A welding robot stands on a four-legged steel stand, and this part joins one leg to a concrete floor. The leg is a square steel tube, 45 mm outside with 3 mm walls, upright and closed at its top; measured from its axis, the part may reach 85 mm towards the two outer sides and 40 mm towards the inner ones. It is held down by an M16 wedge anchor with a 30 mm washer, which a socket must reach beside the leg and which can pull up with 3 kN when the arm stops hard; the drill may strike reinforcement, so a second place for the anchor is wanted. We need 1,200 a year.

This is a flat part with a weld and a bolt, so I cut it by laser from 10 mm S235 plate, which welds readily to the leg. Two lobes of 24 mm radius point to the outer sides, each with an 18 mm hole 53 mm from the leg's axis. One takes the anchor, and the other is there if the drill meets steel. At 53 mm the washer clears the leg by 15 mm, enough for a socket.

The anchor pulls 30.5 mm from the leg's face. Over the lobe's 48 mm width, 3,000 × 30.5 / (48 × 10² / 6) = 114 N/mm², half of yield. A 6 mm plate would see 318 and bend.

Round the leg the plate stands out at least 3 mm for the fillet weld. The 12 mm hole in the middle lets hot air out of the closed tube during welding. A hollow curve between the lobes takes away plate that carries nothing.

The model, in CadQuery:

```python
"""Stool foot."""

import math
import cadquery as cq

STOOL_PLATE = 10
ANCHOR_OUT, FOOT_R, ANCHOR_HOLE, VENT = 53, 24, 18, 12
ANCHOR_SPOTS = ((ANCHOR_OUT, 0), (0, ANCHOR_OUT))


def outline(circles):
    """The closed band drawn anticlockwise round circles (x, y, radius); a negative radius is a hollow curve."""
    runs = []
    for (ax, ay, ra), (bx, by, rb) in zip(circles, circles[1:] + circles[:1]):
        dx, dy = bx - ax, by - ay
        angle = math.atan2(dy, dx) - math.acos((ra - rb) / math.hypot(dx, dy))
        ox, oy = math.cos(angle), math.sin(angle)
        runs.append(((ax + ox * ra, ay + oy * ra), (bx + ox * rb, by + oy * rb)))
    sketch = cq.Workplane("XY").moveTo(*runs[0][0])
    for (_, end), (onward, _) in zip(runs, runs[1:] + runs[:1]):
        sketch = sketch.lineTo(*end).tangentArcPoint(onward, relative=False)
    return sketch.close()


lobes = [(ANCHOR_OUT, 0, FOOT_R), (41, 41, -14), (0, ANCHOR_OUT, FOOT_R), (-21, -21, 7)]
foot = (
    outline(lobes)
    .extrude(STOOL_PLATE)
    .faces(">Z")
    .workplane(origin=(0, 0, 0))
    .pushPoints(ANCHOR_SPOTS)
    .hole(ANCHOR_HOLE)
    .faces(">Z")
    .workplane(origin=(0, 0, 0))
    .hole(VENT)
)

result = foot
```
